- Holds a drone's replaceable 20 mm arm tube 3 degrees above level, and folds it 93 degrees down. 1,800 a year.
- Datum: pivot axis, x outward along the arm. The tube's axis runs 4 mm above it.
- Pivot pin 4 mm, between fixed cheeks 17 mm apart inside and 27 mm outside, with a nylon washer of 9 x 0.8 mm at each.
- Raised, the part stops on the cheeks' end faces at x = 5.5, which work up to 11.5 mm above the pivot. Folded, it stops on the cheeks' undersides, 5.5 mm below the pivot. Lift: 6.4 N m.
- A sprung 4 mm latch pin crosses 13.1 mm inboard and 7.2 mm up. It slides level, 5.5 mm in and 3 mm out, locks without play, and snaps back as the arm rises.
- A 6.5 mm spring runs along the middle from a fixed 2.5 mm cross pin, 8.5 mm above the pivot; three 3 mm leads pass below.

Stop, tube seat and barrel are round about the tube's axis, so the socket is turned from 7075-T6 bar and then milled.

A 26 mm collar meets both cheeks. Lift presses there with 6.4 / 0.0115 = 560 N, which is why it is a strong alloy.

Behind the collar, two 2.8 mm prongs leave 11 mm free for spring and leads. The leads enter the tube by a 10 x 8.7 mm opening. The washers sit 0.65 mm deep in the prongs, which makes 16.9 mm between cheeks 17 mm apart.

Each prong ends in a horn with a 7 degree wedge under the latch pin. The pin's 3 mm of outward travel takes up 0.37 mm of play. A ramp below pushes the pin back as the arm rises.

The tube sits 27.5 mm deep in a 20.05 mm bore. Two M2 screws in a lug close a 1 mm slit, which stops short of the collar and leaves it whole.

The model, in build123d:

```python
"""Arm socket."""

import math
from build123d import *

PINCH_THREAD = 2
PINCH_CLEARANCE = 2.2
LEAD_IN = 0.4
BORED_PLAY = 0.05
NOSE_REACH = 5.5
HOLE_LEAD_IN = 0.3
# X and Z of pivot, anchor and latch are level and plumb, from a point on the fixed bracket; the model's own origin is the pivot
PIVOT_X, PIVOT_Z, PIVOT_D = 18, 11.5, 4
ANCHOR_X = 17
ANCHOR_Z = 20
LATCH_X, LATCH_Z, LATCH_D = 4.5, 18, 4
RISE = 3
FOLD = 90 + RISE  # the folded arms hang plumb
ARM_D = 20
ARM_OFFSET = 4  # the tube's axis over the pivot
COLLAR_D, COLLAR_END = 26, 8.5
BARREL_D, BARREL_END, SEAT_D = 23, 36, ARM_D + BORED_PLAY
LUG_L, LUG_W, LUG_DROP, LUG_ROOT_R = 11, 8, 16.5, 1.6
PINCH_X, PINCH_DROP = (27.8, 33.2), 14
SLIT_W, SLIT_SAW_D, SLIT_END, SLIT_TOP = 1, 32, 20, -4.5
SIGHT_FROM, SIGHT_TO, SIGHT_W = 12, 31, 3.5  # a window in each side of the barrel
WASHER_SEAT_D, WASHER_SEAT_DEPTH = 8.92, 0.65  # each washer is pressed into its prong
FORK_W, FORK_GAP, FORK_HUB_R = 16.6, 11, 6.3
LEAD_WAY_W, LEAD_WAY_LOW, LEAD_WAY_HIGH, LEAD_WAY_R = 10, -5.7, 3, 3.2
HORN_ROOT_R, HORN_TIP_R, HORN_WEDGE = 10.5, 17, 7  # the latch pin wedges the horn down; horn, pin and slots are greased
FORK_BELLY, THROAT_SHORT = 8.4, 3.5  # both leave the horn a deep neck
RAMP = [(-14, -3.6), (-5, -FORK_BELLY)]  # pushes the latch pin back as the arm is raised
BELOW, ABOVE = (Align.CENTER, Align.CENTER, Align.MAX), (Align.CENTER, Align.CENTER, Align.MIN)


def polar(radius, angle):
    return Vector(radius, 0).rotate(Axis.Z, angle)


def fork_sketch():
    """A prong of the socket: a hub, a throat that clears the spring's anchor pin, and the horn with its ramp."""
    latch = Vector(LATCH_X - PIVOT_X, LATCH_Z - PIVOT_Z).rotate(Axis.Z, -RISE)
    along, up = polar(1, HORN_WEDGE - RISE), polar(1, HORN_WEDGE - RISE + 90)
    height = latch.dot(up) - LATCH_D / 2
    root, tip = (up * height - along * math.sqrt(r**2 - height**2) for r in (HORN_ROOT_R, HORN_TIP_R))
    throat = math.degrees(math.atan2(ANCHOR_Z - PIVOT_Z, ANCHOR_X - PIVOT_X)) - RISE + FOLD - THROAT_SHORT
    throat_r = (HORN_ROOT_R - FORK_HUB_R) / 2
    with BuildSketch() as prong:
        with BuildLine():
            Polyline(RAMP[1], (NOSE_REACH, -FORK_BELLY), (NOSE_REACH, FORK_HUB_R), (0, FORK_HUB_R))
            CenterArc((0, 0), FORK_HUB_R, 90, throat - 90)
            CenterArc(polar(FORK_HUB_R + throat_r, throat), throat_r, throat, 180)
            RadiusArc(polar(HORN_ROOT_R, throat), root, HORN_ROOT_R)
            Line(root, tip)
            ThreePointArc(tip, *RAMP)
        make_face()
        for corner in (root, tip):
            fillet(prong.vertices().sort_by_distance(corner)[0], 0.5)
    return prong.sketch


def lug_sketch():
    """The barrel with its pinch lug, seen from the mouth."""
    with BuildSketch() as lug:
        Circle(BARREL_D / 2)
        Rectangle(LUG_W, LUG_DROP, align=(Align.CENTER, Align.MAX))
        fillet([v for v in lug.vertices() if -BARREL_D / 2 < v.Y < -1], LUG_ROOT_R)
    return lug.sketch


def lead_way_sketch():
    """The opening through the collar, seen along the arm."""
    with BuildSketch() as opening:
        with Locations((0, (LEAD_WAY_LOW + LEAD_WAY_HIGH) / 2)):
            RectangleRounded(LEAD_WAY_W, LEAD_WAY_HIGH - LEAD_WAY_LOW, LEAD_WAY_R)
    return opening.sketch


def sight_sketch():
    with BuildSketch() as sight:
        with Locations(((SIGHT_FROM + SIGHT_TO) / 2, ARM_OFFSET)):
            SlotOverall(SIGHT_TO - SIGHT_FROM, SIGHT_W)
    return sight.sketch


prong, lug, lead_way, sight = fork_sketch(), lug_sketch(), lead_way_sketch(), sight_sketch()
across = lambda x: Plane.YZ.offset(x) * Pos(0, ARM_OFFSET)
with BuildPart() as socket:
    for side in (-1, 1):
        extrude(Plane.XZ.offset(side * FORK_GAP / 2) * prong, (FORK_W - FORK_GAP) / 2, dir=(0, -side, 0))
    with Locations(across(NOSE_REACH)):
        Cylinder(COLLAR_D / 2, NOSE_REACH + HORN_TIP_R, align=BELOW, mode=Mode.INTERSECT)  # the belly stays as turned
        Cylinder(COLLAR_D / 2, COLLAR_END - NOSE_REACH, align=ABOVE)
        Cylinder(BARREL_D / 2, BARREL_END - NOSE_REACH, align=ABOVE)
    extrude(across(BARREL_END) * lug, LUG_L, dir=(-1, 0, 0))
    with Locations(across(BARREL_END)):
        CounterSinkHole(SEAT_D / 2, SEAT_D / 2 + LEAD_IN, BARREL_END - COLLAR_END, 90)
    extrude(Plane.YZ.offset(NOSE_REACH) * lead_way, COLLAR_END - NOSE_REACH, dir=(1, 0, 0), mode=Mode.SUBTRACT)
    collar_face = socket.faces().filter_by(Plane.YZ).sort_by_distance((NOSE_REACH, 0, ARM_OFFSET))[0]
    between_prongs = collar_face.edges().filter_by_position(Axis.Y, -LEAD_WAY_W / 2 - 0.1, LEAD_WAY_W / 2 + 0.1)
    chamfer(between_prongs.filter_by_position(Axis.Z, LEAD_WAY_LOW - 0.1, LEAD_WAY_HIGH + 0.1), LEAD_IN)
    extrude(Plane.XZ * sight, BARREL_D / 2, both=True, mode=Mode.SUBTRACT)
    with BuildSketch(Plane.XZ):
        with Locations((SLIT_END + SLIT_SAW_D / 2, SLIT_TOP - SLIT_SAW_D / 2)):
            SlotCenterToCenter(SLIT_SAW_D, SLIT_SAW_D)
    extrude(amount=SLIT_W / 2, both=True, mode=Mode.SUBTRACT)
    for side in (-90, 90):
        with Locations(Rot(side, 0, 0) * Pos(0, 0, FORK_W / 2)):
            Cylinder(WASHER_SEAT_D / 2, WASHER_SEAT_DEPTH, align=BELOW, mode=Mode.SUBTRACT)
            with Locations((0, 0, -WASHER_SEAT_DEPTH)):
                CounterSinkHole(PIVOT_D / 2, PIVOT_D / 2 + HOLE_LEAD_IN, FORK_W / 2, 90)
    with Locations(Plane.XZ):
        with Locations(*[(x, ARM_OFFSET - PINCH_DROP) for x in PINCH_X]):
            Cylinder(PINCH_THREAD / 2, LUG_W, mode=Mode.SUBTRACT)
            Cylinder(PINCH_CLEARANCE / 2, LUG_W / 2, align=ABOVE, mode=Mode.SUBTRACT)

result = socket.part
```
